This is the visible middle of a robot's forearm: it joins the roll joint at the elbow to the wrist, and cables run inside. The yearly number is 300.

Take the elbow hub's face as zero, with the wrist's face at 292 mm on the same axis.
- Hub: a Ø86 spigot, 4 mm long; twelve M6 threads on Ø120, the first 15° from the dowel's line; a 4 mm dowel at radius 60.
- Wrist: a Ø80 recess, 5 mm deep; ten M5 threads on Ø113, spaced so that a 4 mm dowel at radius 56 lies midway between two; outside Ø124.
- Elbow housing: its round nose, Ø149 outside and Ø143 inside, ends 1 mm behind the hub's face and stands still as the tube turns. At the joint's zero a 6 mm gauge pin, parallel to the axis, lies in a notch in this nose, centred at radius 73 opposite the hub's dowel.
- All screws are put in from between the two faces.
- A loose bundle of wires, about 10 mm across, must be free to twist one turn each way.

Bending at the hub reaches an estimated 420 N m, twist 98 N m. Its mass hangs far out on the arm, so keep it light. Coolant may splash it.

Tube and flanges are cast as one piece in A356, round one core, and turned from both ends. Welding flanges to a drawn tube would add two seams at the most loaded places, and distortion to turn away.

The tube is Ø100 with a 6 mm wall. At the hub that gives 420 N m / 39 300 mm³ ≈ 11 MPa, so strength is ample; the diameter serves stiffness, and the wall is what sand casting fills reliably. The Ø88 bore lets the wires twist.

Both flanges are 10 mm thick, Ø146 at the elbow and Ø124 at the wrist. The screw heads sit behind them, just outside the tube, and go in from the side.

A Ø86 bore centres the elbow end and a Ø80 spigot the wrist end. The dowels stand in radial slots, so they set the angle and do not fight the centring. Toward the wrist the bore narrows to Ø68, which leaves metal behind the spigot. A notch in the large flange takes the gauge pin that sets the joint's zero.

CAD program (FreeCAD, mm):

```python
"""Forearm tube. Z is the roll axis: the hub's face, zero in the brief, lies at z = -162, and the wrist's face at z = -454."""

import math

import FreeCAD as App
import Part
from FreeCAD import Vector


def polar(radius, angle, centre=Vector(0, 0, 0)):
    return centre + Vector(radius * math.cos(math.radians(angle)), radius * math.sin(math.radians(angle)), 0)


def ring(pcd, count, start=0, centre=Vector(0, 0, 0)):
    return [polar(pcd / 2, start + 360 * k / count, centre) for k in range(count)]


FOREARM = 676
STOCK, LEAD_IN, PLAY = 3, 0.5, 0.04  # machining stock; chamfer of seats; clearance off a spigot's diameter
CLEARANCE = {3: 3.4, 4: 4.5, 5: 5.5, 6: 6.6, 8: 9, 10: 11, 12: 13.5}  # ISO 273
ZERO_PIN = 6
RECESS, SPIGOT = 5, 4  # depth of a centring recess, length of its spigot
TUBE, TUBE_FLANGE, TUBE_ROOT, ROOT_FLANGE, FORK_FLANGE, FORK_BACK = 100, 10, -162, 146, 124, 222
TUBE_END = FORK_BACK - FOREARM
TUBE_BORE, TUBE_SEAT, TUBE_SPIGOT, TUBE_MOUTH = 88, 86, 80, 68

# Screws: diameter, level of the joint, direction through the flange, spots
TUBE_SCREWS = 6, TUBE_ROOT, -1, ring(120, 12, 15)
FORK_SCREWS = 5, TUBE_END, 1, ring(113, 10, 18)
DOWEL_SLOT = 0.02, 1  # width and length of a slot beyond the size of its dowel
# Pins that clock a joint: diameter, length, level, direction into the flange, spot. Half of each stands out of its face.
TUBE_DOWEL = 4, 10, TUBE_ROOT, -1, Vector(-60, 0, 0)
FORK_DOWEL = 4, 10, TUBE_END, 1, Vector(-56, 0, 0)
TUBE_SECTION = [
    (TUBE_MOUTH / 2, TUBE_END - SPIGOT, -1), ((TUBE_SPIGOT - PLAY) / 2, TUBE_END - SPIGOT, -LEAD_IN), ((TUBE_SPIGOT - PLAY) / 2, TUBE_END), (FORK_FLANGE / 2, TUBE_END, -LEAD_IN), (FORK_FLANGE / 2, TUBE_END + TUBE_FLANGE),
    (TUBE / 2, TUBE_END + TUBE_FLANGE, 2), (TUBE / 2, TUBE_ROOT - TUBE_FLANGE, 2), (ROOT_FLANGE / 2, TUBE_ROOT - TUBE_FLANGE), (ROOT_FLANGE / 2, TUBE_ROOT, -LEAD_IN), (TUBE_SEAT / 2, TUBE_ROOT, -LEAD_IN),
    (TUBE_SEAT / 2, TUBE_ROOT - RECESS), (TUBE_SEAT / 2 - STOCK, TUBE_ROOT - RECESS)]
TUBE_CORED = [(TUBE_SEAT / 2 - STOCK, TUBE_ROOT - 10), (TUBE_BORE / 2, TUBE_ROOT - 24), (TUBE_BORE / 2, TUBE_END + 18), (TUBE_MOUTH / 2, TUBE_END + 6)]


def outline(points):
    """A polygon of (radius, level); a third number rounds that right-angled corner, or chamfers it if negative."""
    spots = [Vector(p[0], 0, p[1]) for p in points]
    corners = []
    for k, p in enumerate(points):
        size = p[2] if len(p) > 2 else 0
        at = spots[k]
        back = (spots[k - 1] - at).normalize() * abs(size)
        ahead = (spots[(k + 1) % len(spots)] - at).normalize() * abs(size)
        middle = at + (back + ahead) * (1 - math.sqrt(0.5))
        corners.append((size, at + back, middle, at + ahead))
    edges = []
    for k, (size, start, middle, end) in enumerate(corners):
        if size > 0:
            edges.append(Part.Arc(start, middle, end).toShape())
        elif size < 0:
            edges.append(Part.LineSegment(start, end).toShape())
        edges.append(Part.LineSegment(end, corners[(k + 1) % len(corners)][1]).toShape())
    return Part.Face(Part.Wire(edges))


def slot(width, start, end):
    along = (end - start).normalize() * (width / 2)
    side = Vector(-along.y, along.x, 0)
    return Part.Face(Part.Wire([
        Part.LineSegment(start - side, end - side).toShape(),
        Part.Arc(end - side, end + along, end + side).toShape(),
        Part.LineSegment(end + side, start + side).toShape(),
        Part.Arc(start + side, start - along, start - side).toShape()]))


def turned(section):
    """Revolves a section of (radius, level) about Z."""
    return outline(section).revolve(Vector(0, 0, 0), Vector(0, 0, 1), 360)


def cleared(screws):
    """Their clearance holes."""
    d, level, way, spots = screws
    return [Part.makeCylinder(CLEARANCE[d] / 2, TUBE_FLANGE, spot + Vector(0, 0, level), Vector(0, 0, way)) for spot in spots]


def slotted(pin):
    """Beside a pilot, a dowel stands in a radial slot and sets only the angle."""
    d, length, level, way, spot = pin
    angle = math.degrees(math.atan2(spot.y, spot.x))
    start, end = ring(DOWEL_SLOT[1], 2, angle, spot + Vector(0, 0, level))
    return slot(d + DOWEL_SLOT[0], start, end).extrude(Vector(0, 0, way * (length / 2 + 1)))


tube = turned(TUBE_SECTION + TUBE_CORED)
zero_notch = Part.makeCylinder(ZERO_PIN / 2, TUBE_FLANGE, Vector(ROOT_FLANGE / 2, 0, TUBE_ROOT - TUBE_FLANGE))
tube = tube.cut([zero_notch, slotted(TUBE_DOWEL), slotted(FORK_DOWEL)] + cleared(TUBE_SCREWS) + cleared(FORK_SCREWS))

result = tube.removeSplitter()
Part.show(result)
```
